Inside the base of a laboratory instrument, five equal supports hold a deck and a sheet-metal roof with their undersides 94 mm above the base plate. Each stands on one axis between 4.5 mm holes in the plates below and above, through which M4 screws reach in by up to 10 mm; beside one of them a motor's flat side is only 8.5 mm from that axis. A lifting screw that stalls can press the roof down with 450 N, 29.5 mm from one support and 34 mm from the next, and 750 supports are needed a year.

The nearer support takes the larger share of a stall: 450 x 34 / 63.5 = 241 N. That is little for any metal bar, so room and seating decide the diameter. I use 16 mm aluminium bar, which leaves 0.5 mm to the motor and gives a broad face at each end. With the 0.5 mm chamfer and the 4.5 mm hole taken off, the roof bears on about 160 mm², or 1.5 MPa.

The bar is faced to 94 mm, since that length sets the height of deck and roof. Both ends are tapped M4 to 11.5 mm, deeper than the 10 mm the screws reach, so they clamp before they bottom. The tap drill goes 2.1 mm further. As both ends are alike, a post can't be fitted upside down, and one part serves all five places.

The part in OpenSCAD (millimetres):

```openscad
// Post.

$fn = 96;

PLATE = 10;
FOOT_H = 8;
FLOOR = FOOT_H + PLATE;
DECK = 120;
DECK_T = 8;
UNDER = DECK - DECK_T;
POST_D = 16;
PITCH = 0.7;  // M4
CHAMFER = 0.5;
eps = 0.01;


module rod(d, low, high, c) {
    r = d / 2;
    rotate_extrude()
        polygon([
            [0, low], [r - c, low], [r, low + c],
            [r, high - c], [r - c, high], [0, high]
        ]);
}

module bore(d, depth) {
    translate([0, 0, -depth])
        cylinder(d = d, h = depth + eps);
}

module drill(d, depth) {
    rotate_extrude()
        polygon([
            [0, -depth - d / 2 / tan(59)], [d / 2, -depth],
            [d / 2, eps], [0, eps]
        ]);
}

// A blind thread, with the tap drill's hole and point below it.
module tap(m, pitch, depth) {
    bore(m, depth);
    drill(m - pitch, depth + 3 * pitch);
}


difference() {
    rod(POST_D, 0, UNDER - FLOOR, CHAMFER);
    translate([0, 0, UNDER - FLOOR])
        tap(4, PITCH, 11.5);
    rotate([180, 0, 0])
        tap(4, PITCH, 11.5);
}
```
